Compressed air leaves each turbocharger of our V12 generator engine downward and has to turn toward a pipe that leads to the charge cooler. I need the piece that makes this turn.

Datum is the centre of the compressor's outlet face. The outlet has a V-band flange of 130 mm, 5 mm thick at the rim, with its back sloping at 20 degrees, and a bore of 92 mm. The pipe's axis crosses the outlet's axis 160 mm below the face and leans 35 degrees from the vertical, toward the engine. The pipe, 108 mm outside, begins 120 mm past that crossing. A silicone hump hose of 108 mm bore joins the two. It starts 50 mm past the crossing, and its first 38 mm are straight, for the clip.

Boost is 2.3 bar and the air is hot. The part hangs on the turbocharger and shakes with the engine, so keep it light. Both banks take the same part: 120 a year.

A V-band flange, a bend and a hose end follow each other within 250 mm. Casting makes them in one piece without welds. I choose A356, sand-cast round a core; only the flange's face, its rim and its sloping back, on which the V-band bears, are milled, and the part is painted.

The tube is 108 mm outside, to suit the hose, and 98 inside. That is wider than the compressor's 92, so no edge faces the air. With about 1,620 mm² of metal over 248 mm of length, the tube weighs about 1.1 kg. Steel would weigh nearly three times that.

The bend has a radius of 110 mm. It leaves 55 mm straight at the end, of which the hose covers 40. A bead standing 1.2 mm proud keeps the hose from sliding off, with the clip behind it. The end stops 30 mm short of the pipe, so the hump can flex.

Boost pushes on 9,160 mm² with 2.1 kN. Turned by 35 degrees, it pulls sideways with 1.2 kN, 160 mm below the flange: about 5 N/mm² in the tube.

The model, in CadQuery:

```python
"""Charge elbow."""

import math
import cadquery as cq

AXIS_Z = 800
OUTLET_Y, OUTLET_Z = -610, 205
CHARGE_D = 108
CHARGE_Y = 330
CHARGE_Z = 445
CHARGE_SLANT = 35
ELBOW_BEND, ELBOW_BORE, V_FLANGE_D, V_FLANGE_T, V_FLANGE_ANGLE = 110, 98, 130, 5, 20


def hose_bead(d):
    """On a pipe's end; the pipe runs up from the origin."""
    profile = (
        cq.Sketch()
        .polygon([(d / 2 - 1, 2), (d / 2 + 1.2, 5), (d / 2 + 1.2, 8), (d / 2 - 1, 11), (d / 2 - 1, 2)])
        .vertices(">X")
        .fillet(3)
    )
    return cq.Workplane("XZ").placeSketch(profile).revolve(360, (0, 0), (0, 1))


def v_flank(r):
    """A corner of a V-band flange's back: its distance from the joint, and its radius."""
    return V_FLANGE_T + (V_FLANGE_D / 2 - r) * math.tan(math.radians(V_FLANGE_ANGLE)), r


def v_flange(bore):
    return (
        cq.Workplane("XZ")
        .polyline([
            (bore / 2, 0),
            (V_FLANGE_D / 2, 0),
            (V_FLANGE_D / 2, -V_FLANGE_T),
            (bore / 2, -v_flank(bore / 2)[0]),
        ])
        .close()
        .revolve(360, (0, 0), (0, 1))
    )


def charge_elbow_line():
    """The elbow's corners (y, z) from the compressor's outlet, and the way of its slant."""
    slant = math.radians(CHARGE_SLANT)
    way = math.sin(slant), -math.cos(slant)
    knee = CHARGE_Z + (-OUTLET_Y - CHARGE_Y) / math.tan(slant) - (AXIS_Z + OUTLET_Z)
    return (0, knee), (way[0] * 90, knee + way[1] * 90), way


knee, end, way = charge_elbow_line()
reach = ELBOW_BEND * math.tan(math.radians(CHARGE_SLANT) / 2)
path = (
    cq.Workplane("YZ")
    .lineTo(0, knee[1] + reach)
    .tangentArcPoint((way[0] * reach, knee[1] + way[1] * reach), relative=False)
    .lineTo(*end)
    .wire()
)

part = cq.Workplane("XY").circle(CHARGE_D / 2).circle(ELBOW_BORE / 2).sweep(path)
part = part.union(v_flange(CHARGE_D - 4))
part = (
    part.edges()
    .filter(lambda e: e.geomType() == "CIRCLE" and abs(e.Center().z + v_flank(CHARGE_D / 2)[0]) < 0.01)
    .fillet(2.5)
)
bead = hose_bead(CHARGE_D).rotate((0, 0, 0), (1, 0, 0), CHARGE_SLANT).translate((0, *end))

result = part.union(bead)
```
